- Spreads the clamping force of six M3 cap screws over the thin boss of a strain wave gear's flexible cup, which is held against a fixed spindle.
- Boss: 23 outside, 11 bore, 3 thick, with six holes on a circle of 17.
- The spindle's pilot, 10.99 in diameter, stands 2 mm proud of the boss. A shaft turns inside the pilot.
- The screws are 12 long, and their threads in the spindle are 7 deep.
- From the boss's face, 15.5 mm are free along the axis before the turning wave generator.
- Torque through the joint: 14 N m at peak, both ways.
- Greased and enclosed. 40 a year.

The joint holds by friction. 14 N m at 8.5 mm radius is 1,650 N, and with friction of 0.15 the six screws must clamp with 11 kN, or 1.8 kN each. Under an M3 head that is about 125 MPa. C45 steel bears this without settling, so the preload stays.

The washer is turned and parted off from bar, then drilled in a jig. Its outside is 23, the same as the boss, so the whole boss is pressed and nothing touches the flexing wall of the cup. The bore of 11.1 slips over the pilot, which centres it.

At 3 mm thick it leaves 6 mm of each screw in the thread. The heads then end 6 mm above the boss, 9.5 short of the wave generator. The six holes are 3.4.

The part in CadQuery (millimetres):

```python
"""Cup washer. Clamps the flexspline's boss to the spindle."""

import cadquery as cq

CLEAR = {2.5: 2.9, 3: 3.4, 4: 4.5, 5: 5.5, 6: 6.6, 8: 9}  # ISO 273 clearance holes
SPLINE_SCREWS = 6
FLEX_BOSS_D = 23
FLEX_BORE = 11
FLEX_PCD = 17
WASHER_T = 3
WASHER_BORE = FLEX_BORE + 0.1


def washer_blank():
    return ring(FLEX_BOSS_D, WASHER_BORE, 0, WASHER_T)


def ring(d, hole, z0, z1):
    return (
        cq.Workplane("XY", origin=(0, 0, z0))
        .circle(d / 2)
        .circle(hole / 2)
        .extrude(z1 - z0)
    )


screw_holes = (
    cq.Workplane("XY")
    .polarArray(FLEX_PCD / 2, 0, 360, SPLINE_SCREWS)
    .circle(CLEAR[3] / 2)
    .extrude(WASHER_T)
)
washer = washer_blank().cut(screw_holes)

result = washer
```
